Technicians lock a plug-in module into its shelf with one screw, by hand, and undo it to pull the module out.

- The shelf's rail has an M3 x 0.5 thread; its face is the datum.
- The screw sits in the module's plastic panel: a web 1.6 mm thick, its front 6 mm ahead of the datum, with a 3.8 mm hole. Behind the web there is a space 7.5 mm wide, open to the rail and below.
- In front, a recess of 6.5 mm radius about the screw's axis leaves room for fingertips.
- Tight, it may stand at most 15 mm ahead of the datum.
- Undone, it must no longer reach into the rail, yet must not fall out of the panel.
- A screwdriver must work if it sticks.
- 20,000 a year, indoors, handled often.

At 20,000 a year I have it cold headed from 4.8 mm wire of C10C steel in three blows, with knurl, thread and clip groove rolled, then nickel plated. That saves turning each one. The first blow extrudes the shank and the other two upset the knob, which takes 18 mm of this wire, or 3.7 diameters. Of 3 mm wire it would take 15 diameters, too many for three blows.

The knob is 8.6 mm across, which leaves 2.2 mm to the recess all round, and 6 mm long, so it ends 12 mm ahead of the rail. That is short for gloves. Sixteen grooves give grip, and a 1.2 mm slot takes a screwdriver.

The shank is 9.5 mm long. Tight, 3.5 mm of it is in the rail, 2.8 mm with full thread behind a 0.7 mm point. A groove of 2.3 mm diameter holds a bought clip, 0.6 mm thick, behind the web. The clip lets the screw back out by 3.5 mm, so the tip then stands level with the rail's face. The 3 mm shank floats 0.4 mm in its hole and the point helps it find the thread.

CAD program (FreeCAD, mm):

```python
"""Thumbscrew. z = 0 is the knob's seat on the web, 6 ahead of the rail's face; z points away from the rail.

SEAT_Y gives the web's front and back from the rail's face, negative ahead of it.
"""

import math

import FreeCAD as App
import Part
from FreeCAD import Vector

M3 = 3
KNOB_D = 8.6
KNOB_L = 6
KNOB_EDGE = 0.5
FLUTES = 16
FLUTE = 0.25
KNOB_SLOT = (1.2, 1.2)
SEAT_Y = (-6, -4.4)
TRAVEL = 3.5
THREAD_L = 3.8
POINT = 0.7
CLIP_D = 2.3
CLIP_T = 0.6
SHANK_L = TRAVEL + SEAT_Y[1] - SEAT_Y[0] + CLIP_T + THREAD_L


def knob_outline():
    step = 360 / FLUTES
    corners = [(KNOB_D / 2, -0.25), (KNOB_D / 2, 0.25), (KNOB_D / 2 - FLUTE, 0.5)]
    return [
        Vector(r * math.cos(a := math.radians((k + f) * step)), r * math.sin(a), 0)
        for k in range(FLUTES)
        for r, f in corners
    ]


groove = THREAD_L - SHANK_L

knob_cone = Part.makeCone(KNOB_D / 2 - KNOB_EDGE + KNOB_L, KNOB_D / 2 - KNOB_EDGE, KNOB_L)
outline = knob_outline()
knob = Part.Face(Part.makePolygon(outline + outline[:1])).extrude(Vector(0, 0, KNOB_L)).common(knob_cone)

shank = Part.makeCylinder(M3 / 2, SHANK_L - POINT, Vector(0, 0, POINT - SHANK_L)).fuse(
    Part.makeCone(M3 / 2 - POINT, M3 / 2, POINT, Vector(0, 0, -SHANK_L))
)

clip_groove = Part.makeCylinder(M3, CLIP_T + 0.05, Vector(0, 0, groove - 0.05)).cut(
    Part.makeCylinder(CLIP_D / 2, CLIP_T + 0.05, Vector(0, 0, groove - 0.05))
)
knob_slot = Part.makeBox(
    2 * KNOB_D, KNOB_SLOT[0], KNOB_SLOT[1], Vector(-KNOB_D, -KNOB_SLOT[0] / 2, KNOB_L - KNOB_SLOT[1])
)

result = knob.fuse(shank).cut(clip_groove).cut(knob_slot).removeSplitter()
Part.show(result)
```
